Loose leads inside a robot joint must not touch the end of the motor's shaft, which turns at up to 6,000 rpm next to them. Measured from the back face of the encoder's reader, the turning parts are a 10 mm hub, level with that face, and an M3 screw head 5.5 mm across and 3 mm high; the reader is 22 mm across, with two ears whose M2 screws lie 27 mm apart and can hold this part as well. The leads only brush against it, the space is dry, and 100 are wanted a year.

There is hardly any load, so what matters is a thin closed shape with clearance round everything that turns. At 100 a year a mould wouldn't pay. I print it from PA12 powder, which needs no supports and doesn't conduct.

The base follows the reader's outline with both ears, 1.5 mm thick, and goes under the encoder's own two M2 screws. It needs no fastener of its own.

A dome, 9 mm across and 4.6 mm high, covers the screw head with a 1 mm wall. Inside it leaves 0.6 mm above the head and 0.75 mm round it. Under the base, a recess 0.6 mm deep and 11.2 mm across keeps off the hub. The dome's top edge is rounded by 0.5 mm, so that leads slide over it.

The model, in CadQuery:

```python
"""Shaft cap. Keeps the leads off the shaft's end. It lies on the reader's back, z = 0, under that one's screws."""

import cadquery as cq

LEAD_IN = 0.5
CLEARANCE = {2: 2.4, 3: 3.4, 4: 4.5, 5: 5.5, 6: 6.6, 8: 9, 10: 11}
TAIL_SCREW = 3
ENCODER_D = 22
ENCODER_HUB = 10
ENCODER_EAR_W = 5
ENCODER_R = 13.5
ENCODER_SCREW = 2
CAP_T, CAP_DOME, CAP_WALL, CAP_GAP = 1.5, 9, 1, 0.6     # the cap over the shaft's end, and its gap to what turns
ENCODER_ANGLES = (90, 270)


def reader_outline():
    """The encoder's reader with its two ears."""
    return (
        cq.Sketch()
        .circle(ENCODER_D / 2)
        .slot(2 * ENCODER_R, ENCODER_EAR_W, angle=ENCODER_ANGLES[0])
        .clean()
    )


def hollow_cap(cap):
    """Cuts the room for the encoder's hub and the shaft's screw, and the holes for the encoder's screws, in the cap."""
    hub = cq.Workplane("XY").circle(ENCODER_HUB / 2 + CAP_GAP).extrude(CAP_GAP)
    shaft_screw = cq.Workplane("XY").circle(CAP_DOME / 2 - CAP_WALL).extrude(TAIL_SCREW + CAP_GAP)
    encoder_screws = (
        cq.Workplane("XY")
        .polarArray(ENCODER_R, ENCODER_ANGLES[0], 360, len(ENCODER_ANGLES))
        .circle(CLEARANCE[ENCODER_SCREW] / 2)
        .extrude(CAP_T)
    )
    return cap.cut(hub).cut(shaft_screw).cut(encoder_screws)


cap = (
    cq.Workplane("XY")
    .placeSketch(reader_outline())
    .extrude(CAP_T)
    .union(cq.Workplane("XY").circle(CAP_DOME / 2).extrude(TAIL_SCREW + CAP_GAP + CAP_WALL))
    .faces(">Z")
    .edges()
    .fillet(LEAD_IN)
)

result = hollow_cap(cap)
```
